We need the face and sides of a small walking robot's head, 5,000 a year, for indoor use. Datum: middle of its lower edge; y backward, z up.

- Plates close it at z 0 and 98. Four 3 mm tie rods pass outside at x ±25, y ±37.
- A 2 mm rear cover starts at y 33. Its two sprung barbs, 7.6 mm wide, catch in the sides at y 28.4, z 84.5.
- A hobby servo (body 39.5 x 20, M3 holes 48 x 10, 0.28 N·m) stands upright in the face: output at z 52, body middle at z 62, lead at the lower end.
- 5 mm hip shafts cross at y ±20.5, z 34. The legs rub on the sides at x ±30 and put 4.5 N on the shafts.
- A board, 55.2 x 65.6 x 1.6, its two front corners chamfered 3 mm, slides in from behind, top at z 95.
- The battery holder's floor, 52 wide, needs backing at y 20.7, z 61.
- Eyes: 9.9 mm transducers at x ±17.6, z 86.5; 5 mm LEDs at x ±17.5, z 75.

Board, eyes and battery enter from the back, so I mould the shell in ABS and draw it that way. The face is 2 mm thick. The side walls start at 2.2 mm and thin toward the back with the 0.5° draft. The hip bores and catch windows lie across the draw, and two slides form them.

All inner ribs run backward from the face. One pair above and one below form the board's slot, 2.0 mm high at the face and about 3.1 mm at the entry, so the board finds its way in. Four more end at y 20.7 and back the battery holder. Stiffeners run along the walls below the hips. The roots of all these ribs enter the side walls by 1.15 mm. At 1.3 mm they would stand 0.1 mm out of the rounded front corners, and below 1.08 mm the board's guides, 62 mm long, would part from the thinning walls at their rear ends.

The servo's window is 40 x 20.5 mm, with a notch that lets the lead through. Hexagon collars, 1.6 mm high, hold the nuts while the screws are driven from outside.

Each eye is a pocket 3.5 mm deep that opens into a 10 mm socket for the transducer. The hip bores are 5.2 mm with chamfered mouths.

The model, in build123d:

```python
"""Head shell. Face and side walls in one moulding, open at the back, top and bottom."""

import math
from build123d import *

ANKLE_Z = 8  # ankle axes over the floor
LEG = 185  # hip to ankle
HIP_Z = ANKLE_Z + LEG
HIP_Y = 20.5  # half the spacing of the two bars of a leg
BASE_Z = 157  # underside of the base plate
LEAN_Z = 211  # axis of the face servo
LEAD_IN = 0.3  # chamfer at the mouth of a bore
SEAM_W = 0.4  # the line where two parts of a mould meet
DRAFT = 0.5
SLOPE = math.tan(math.radians(DRAFT))
PLATE_T = 2
M3_CLEAR = 3.2
HEAD_W, HEAD_H, HEAD_Y, HEAD_CORNER, HEAD_EDGE = 60, 98, 35, 5, 0.5  # HEAD_Y: face and back from the middle
WALL = 2
SIDE_WALL = 2.2  # at the face; it thins toward the back by the draft
HEAD_Z = BASE_Z + PLATE_T
INNER_Y = HEAD_Y - WALL
INNER_X = HEAD_W / 2 - SIDE_WALL
MOUTH_X = INNER_X + 2 * INNER_Y * SLOPE
EYE_Z, EYE_DEPTH, EYE_WALL, EYE_DRAFT = 83.5, 3.5, 1.5, 2
EYE_IN, EYE_PEAK, EYE_OUT, EYE_H = 11.8, 19, 24.5, 7.5  # inner corner, crown and outer corner from the middle; height
SONAR_X, SONAR_Z, SONAR_DEPTH = 17.6, 86.5, 3.3  # a 40 kHz transducer looks out of each eye; SONAR_DEPTH: its grille behind the face
SONAR_BORE, SONAR_WALL, SONAR_SOCKET = 10, 1.4, 6  # its socket inside the face
LED_X, LED_Z, LED_D, LED_PLAY = 17.5, 75, 5, 0.1
CATCH_Y, CATCH_Z, CATCH_WINDOW = 26.5, 84.5, (4, 10.6)
RAIL_L, RAIL_T, RAIL_X, RAIL_PLAY = 62, 1.1, 25.3, 0.2  # guides under and over the board
RIB_ZS, RIB_L, RIB_T, RIB_X = (13, 27), 50, 1.1, 26.3  # stiffeners under the hips
RIB_ROOT = 1.15  # all ribs enter the side walls by this: more shows at the rounded corners, less parts the guides' ends from the walls
STOP_X, STOP_DZ, STOP_T = 24, 8, 1.4  # ribs whose ends carry the battery holder
HIP_BORE = 5.2
SERVO_L = 39.5
SERVO_W = 20
SERVO_MID = -10
EAR_PITCH = (48, 10)
GROMMET = (1.5, 4.6, 3)
SERVO_PLAY = 0.5
LEAD_NOTCH = (5, 4.2)  # beyond the grommet, and across: the lead passes the wall through it as the servo goes in
M3_NUT = (3, 5.5, 2.4)
TRAP_PLAY, TRAP_WALL, TRAP_H = 0.2, 1, 1.6  # hexagon collars that hold the servos' nuts
BOARD_T = 1.6
BOARD_Z = 95  # solder side; the parts hang below
HOLDER_H = 12
HOLDER_Z = 61
HOLDER_PLAY = 0.3
HOLDER_Y = INNER_Y - HOLDER_H - HOLDER_PLAY  # its floor; it opens toward the back
SIDES = (-1, 1)
CORNERS = [(side, k) for side in SIDES for k in SIDES]  # right front, right rear, left front, left rear
SIDE_VIEW = Plane.YZ  # sketch x is y, sketch y is z


def front_view(y):
    """A plane whose sketch reads x and z, and which extrudes toward the face."""
    return Plane.XZ.offset(-y)


def rear_view(y):
    """A plane whose sketch reads -x and z, and which extrudes toward the back."""
    return Plane(origin=(0, y, 0), x_dir=(-1, 0, 0), z_dir=(0, 1, 0))


def side_face(side, x):
    """A plane on that side of a piece, whose sketch reads y (-y for side -1) and z, and which looks outward."""
    return Plane(origin=(side * x, 0, 0), x_dir=(0, side, 0), z_dir=(side, 0, 0))


def lead_in_hole(diameter, depth):
    """A hole with a chamfered mouth, at the locations that are open."""
    return CounterSinkHole(diameter / 2, diameter / 2 + LEAD_IN, depth, counter_sink_angle=90)


def ear_holes():
    return [(SERVO_MID + a * EAR_PITCH[0] / 2, b * EAR_PITCH[1] / 2) for a in SIDES for b in SIDES]


def servo_cutout():
    """Window of a standard servo, with the notches for its grommet and lead, and the four M3 holes."""
    with BuildSketch() as cut:
        with Locations((SERVO_MID, 0)):
            RectangleRounded(SERVO_L + SERVO_PLAY, SERVO_W + SERVO_PLAY, 0.5)
        with Locations((SERVO_MID + SERVO_L / 2, 0)):
            RectangleRounded(2 * GROMMET[0] + SERVO_PLAY, GROMMET[1] + SERVO_PLAY, 0.5)
            RectangleRounded(2 * (GROMMET[0] + LEAD_NOTCH[0]), LEAD_NOTCH[1], 0.5)
        with Locations(*ear_holes()):
            Circle(M3_CLEAR / 2)
    return cut.sketch


def nut_traps():
    """Hexagon collars behind a servo's four holes"""
    flats = M3_NUT[1] + TRAP_PLAY
    with BuildSketch() as traps:
        with Locations(*ear_holes()):
            RegularPolygon(flats / 2 + TRAP_WALL, 6, major_radius=False, rotation=30)
            RegularPolygon(flats / 2, 6, major_radius=False, rotation=30, mode=Mode.SUBTRACT)
    return traps.sketch


def eye_outline(side, grow=0):
    """An eye seen from the front: two arcs over a slightly sagging lower lid."""
    with BuildSketch() as eye:
        with BuildLine():
            inner, peak, outer = (side * EYE_IN, EYE_Z + 0.5), (side * EYE_PEAK, EYE_Z + EYE_H), (side * EYE_OUT, EYE_Z)
            TangentArc(peak, inner, tangent=(-side, 0))
            TangentArc(peak, (side * EYE_OUT, EYE_Z + EYE_H - (EYE_OUT - EYE_PEAK)), tangent=(side, 0))
            Line((side * EYE_OUT, EYE_Z + EYE_H - (EYE_OUT - EYE_PEAK)), outer)
            ThreePointArc(outer, (side * EYE_PEAK, EYE_Z - 0.5), inner)
        make_face()
        fillet([v for v in eye.vertices() if v.Y < EYE_Z + 1], 0.5)
        if grow:
            offset(amount=grow)
    return eye.sketch


def eye_pockets():
    with BuildPart() as pockets:
        for side in SIDES:
            extrude(front_view(-HEAD_Y) * eye_outline(side), amount=-EYE_DEPTH, taper=EYE_DRAFT)
    return pockets.part


BOARD_MID, BOARD_GAP = BOARD_Z - BOARD_T / 2, BOARD_T / 2 + RAIL_PLAY  # middle of the board's slot, and half its height


def aim(at, z_dir, x_dir=None):
    return Location(Plane(origin=at, x_dir=x_dir, z_dir=z_dir))


LEAN_AT = aim((0, -HEAD_Y, LEAN_Z), (0, -1, 0), (0, 0, -1))

cups, pockets = [eye_outline(side, EYE_WALL) for side in SIDES], eye_pockets()
cutout, traps = servo_cutout(), nut_traps()
seat = Pos(0, 0, -HEAD_Z) * LEAN_AT
sonars = [(side * SONAR_X, SONAR_Z) for side in SIDES]
with BuildPart() as head:
    with BuildSketch() as plan:
        Polygon((-HEAD_W / 2, -HEAD_Y), (HEAD_W / 2, -HEAD_Y), (HEAD_W / 2, INNER_Y), (MOUTH_X, INNER_Y), (INNER_X, -INNER_Y),
                (-INNER_X, -INNER_Y), (-MOUTH_X, INNER_Y), (-HEAD_W / 2, INNER_Y), align=None)
        fillet(plan.vertices().group_by(Axis.Y)[0], HEAD_CORNER)
        fillet([v for v in plan.vertices() if abs(v.Y + INNER_Y) < 1e-6], HEAD_CORNER - WALL)
    extrude(amount=HEAD_H)
    fillet(head.edges().group_by(Axis.Z)[-1].sort_by(Axis.X)[-1], HEAD_EDGE)
    with BuildSketch():  # seam between the face's corners and the side walls
        with Locations(*[(side * HEAD_W / 2, HEAD_CORNER - HEAD_Y + SEAM_W) for side in SIDES]):
            RegularPolygon(SEAM_W / 2, 4)
    extrude(amount=HEAD_H, mode=Mode.SUBTRACT)
    # board guides, holder stops and stiffeners run from the face toward the back
    rails = [(BOARD_MID + k * (BOARD_GAP + RAIL_T / 2 + RAIL_L * SLOPE), RAIL_L, RAIL_T, RAIL_X) for k in SIDES]
    stops = [(HOLDER_Z + k * STOP_DZ, INNER_Y + HOLDER_Y, STOP_T, STOP_X) for k in SIDES]
    for z, length, tip, reach in rails + stops + [(z, RIB_L, RIB_T, RIB_X) for z in RIB_ZS]:
        with BuildSketch(rear_view(-INNER_Y)):
            with Locations(*[(side * (reach + INNER_X + RIB_ROOT) / 2, z) for side in SIDES]):
                Rectangle(INNER_X + RIB_ROOT - reach, tip + 2 * length * SLOPE)
        extrude(amount=length, taper=DRAFT)
    # eye pockets, which open into the transducers' sockets
    for cup in cups:
        extrude(front_view(-INNER_Y) * cup, amount=-(EYE_DEPTH + EYE_WALL - WALL), taper=EYE_DRAFT)
    with BuildSketch(rear_view(-INNER_Y)):
        with Locations(*sonars):
            Circle(SONAR_BORE / 2 + SONAR_WALL)
    extrude(amount=SONAR_SOCKET, taper=1)
    with Locations(*[rear_view(SONAR_SOCKET - INNER_Y) * Pos(*at) for at in sonars]):
        lead_in_hole(SONAR_BORE, SONAR_SOCKET + WALL - SONAR_DEPTH)
    add(pockets, mode=Mode.SUBTRACT)
    extrude(seat * Pos(0, 0, -WALL) * traps, amount=-TRAP_H)
    extrude(seat * cutout, amount=-WALL - TRAP_H, mode=Mode.SUBTRACT)
    with BuildSketch(front_view(-INNER_Y)):
        with Locations(*[(side * LED_X, LED_Z) for side in SIDES]):
            Circle((LED_D + LED_PLAY) / 2)
    extrude(amount=WALL, mode=Mode.SUBTRACT)
    # hip bores and the windows of the cover's catches
    with Locations(*[side_face(side, HEAD_W / 2) * Pos(k * HIP_Y, HIP_Z - HEAD_Z) for side, k in CORNERS]):
        lead_in_hole(HIP_BORE, 2 * WALL)
    with BuildSketch(SIDE_VIEW):
        with Locations((CATCH_Y, CATCH_Z)):
            RectangleRounded(*CATCH_WINDOW, 0.4)
    extrude(amount=HEAD_W / 2, both=True, mode=Mode.SUBTRACT)

result = head.part
```
